- Holds the end of a thin cable tube where a robot's forearm joins its roll reducer, and leads the cables out of it.
- Datum: the reducer's output face, z into the forearm.
- Tube: 17 outside, 16 bore, comes from below and is cut square.
- It runs through a reducer shaft of bore 19 at 2000 r/min, without touching. Its far end, 229 mm below the face, turns in a fixed steady of bore 17.4.
- The forearm has a recess 33.4 wide and 4.2 deep on that face, with two 4 mm pockets opposite each other on a 33 circle. Behind lies a 31 mm hole.
- The tube must turn with the forearm, ±190°.
- Seven lines, 14.6 mm across as a bundle, are tied at z 12 with a 3.6 mm tie.
- The lines bend just beyond the tube and must not chafe. 150 a year.

The recess between reducer and forearm can hold the tube without screws, so the head is a disc of 33 × 4 mm that is simply shut in. Two round keys, 3.6 mm across, sit in the pockets and make it turn with the forearm.

The tube is glued 5 mm deep into a 17.2 mm bore. Above its end lies a rounded mouth, 3 mm high, that reaches just inside the tube's bore. It covers the cut edge, and the lines bend over a smooth radius of 2.5 mm.

From the mouth a finger, 10 wide and 3 thick, stands beside the bundle. Its face toward the lines is flat, and its back is rounded for the tie. The tie goes round both at z 12, and a lip keeps it from slipping off. The lines are then held to a part that turns with them.

The finger's face stands 0.6 mm inside the mouth, so square edges at its ends, z 5.5 and z 16, would chafe them. Both ends are therefore rounded to a radius of 2 mm. Between them the face stays flat from z 7.5 to z 14, which is enough for the tie.

Sintered PA12 makes disc, mouth and finger in one. It is built flat so that the bore stays round.

The part in CadQuery (millimetres):

```python
"""J4 tube head."""

import cadquery as cq

J4_TUBE = (17, 16, 33, 4, 82)
TUBE_SOCKET, TUBE_GLUE, MOUTH = 5, 0.2, 3  # the J4 tube is glued this deep in its head; height of the mouth over which the harness bends, whose radius is 0.5 less
TUBE_KEYS, SINTER_PLAY = (33, 4), 0.4  # circle and size of the keys on the head of the J4 tube; play of sintered pieces
BUNDLE, HORN = 14.6, (10, 3)  # a tie binds seven lines to a horn, which is this wide and thick
TIE_W = 3.6
HORN_R = 2  # radius at both ends of the horn's face, so that the lines don't chafe
TUBE_TIE = 12


def horn(long):
    """A finger beside the bundle, with a lip that keeps the tie on."""
    wide, thick = HORN
    lip = (
        cq.Workplane("XY")
        .box(thick + 0.5, wide, 2, centered=(False, True, False))
        .translate((BUNDLE / 2, 0, (TIE_W + SINTER_PLAY) / 2))
    )
    section = (  # rounds both ends toward the lines
        cq.Workplane("XY")
        .box(2 * thick, wide, long + (TIE_W + SINTER_PLAY) / 2 + 2, centered=(False, True, False))
        .edges("|Y and <X")
        .fillet(HORN_R)
        .translate((BUNDLE / 2, 0, -long))
    )
    return (
        cq.Workplane("XY", origin=(0, 0, -long))
        .center(thick / 2, 0)
        .circle((BUNDLE + thick) / 2)
        .extrude(long + TIE_W / 2 + 1)
        .union(lip)
        .intersect(section)
    )


def bell_mouth(tube, z):
    """A rounded mouth that covers the cut end of a tube."""
    r = tube[1] / 2 - 0.1
    outer = tube[1] / 2 + MOUTH + 1
    bend = MOUTH - 0.5
    return (
        cq.Workplane("XZ")
        .moveTo(r, z)
        .lineTo(outer, z)
        .lineTo(outer, z + MOUTH)
        .lineTo(r + bend, z + MOUTH)
        .tangentArcPoint((r, z + MOUTH - bend), relative=False)
        .close()
        .revolve(360, (0, 0, 0), (0, 1, 0))
    )


# Shut in between the reducer and the forearm, and keyed to the forearm
head = (
    cq.Workplane("XY")
    .circle(J4_TUBE[2] / 2)
    .extrude(J4_TUBE[3])
    .union(cq.Workplane("XY").circle(J4_TUBE[1] / 2 + MOUTH + 1).extrude(TUBE_SOCKET))
    .union(
        cq.Workplane("XY")
        .polarArray(TUBE_KEYS[0] / 2, -15, 360, 2)
        .circle((TUBE_KEYS[1] - SINTER_PLAY) / 2)
        .extrude(J4_TUBE[3])
    )
    .faces(">Z")
    .workplane(origin=(0, 0, 0))
    .hole(J4_TUBE[0] + TUBE_GLUE)
    .union(bell_mouth(J4_TUBE, TUBE_SOCKET))
    .union(
        horn(TUBE_TIE - TUBE_SOCKET - 0.5)
        .rotate((0, 0, 0), (0, 0, 1), 90)
        .translate((0, 0, TUBE_TIE))
    )
)

result = head
```
